These are the contact points of a pot gripper. Two stand in each finger, four in all, so 6,000 are needed a year.

- Each post keeps two steel blades 16 mm apart. An M3 × 10 screw enters from either end through a 3 mm blade.
- It touches a thin plastic pot below the rim. The wall leans 6°, narrower at the bottom.
- The pot must be held at two heights, so that it can't tip.
- At the upper contact the post is 10 mm across; the finger's geometry is set out for that.
- Force on one post: up to about 45 N.
- It must not mark the pot. Wet soil, up to 40 °C.

A straight post would touch a leaning wall at its top only, and the pot could rock. I give it a foot 12.5 mm across and 4 mm high. The full diameters of foot and shank end 12 mm apart in height, and 12 × tan 6° is 1.26 mm. That matches the 1.25 mm by which the foot's radius is larger, so both edges meet the wall together.

Acetal is kind to thin pots, hardly swells in the wet and turns cleanly. The posts come from black rod on a bar lathe, with 0.5 mm chamfers so that no sharp edge digs in. One M3 thread runs right through. Each screw fills about 7 mm of the 16, so the two don't meet.

The model, in FreeCAD:

```python
"""Grip post. Two stand between the blades of each finger and take the pot at two heights under its rim, so that it cannot tip."""

import FreeCAD as App
import Part
from FreeCAD import Vector

LEAD_IN = 0.5
HOLDER_Z = (3, 19)
ROLLER_D = 10
POST_FOOT = (12.5, 4)  # it meets the pot's 6 degree wall together with the post's top

height = HOLDER_Z[1] - HOLDER_Z[0]

# The foot, with a lead-in at both ends
foot = Part.makeCylinder(POST_FOOT[0] / 2, POST_FOOT[1])
foot = foot.makeChamfer(LEAD_IN, [e for e in foot.Edges if isinstance(e.Curve, Part.Circle)])

# The shaft, with a lead-in at the top
shaft = Part.makeCylinder(ROLLER_D / 2, height - POST_FOOT[1], Vector(0, 0, POST_FOOT[1]))
shaft = shaft.makeChamfer(LEAD_IN, [e for e in shaft.Edges if e.CenterOfMass.z > height - 0.01])

post = foot.fuse(shaft)
post = post.cut(Part.makeCylinder(3 / 2, height + 2, Vector(0, 0, -1)))

result = post.removeSplitter()
Part.show(result)
```
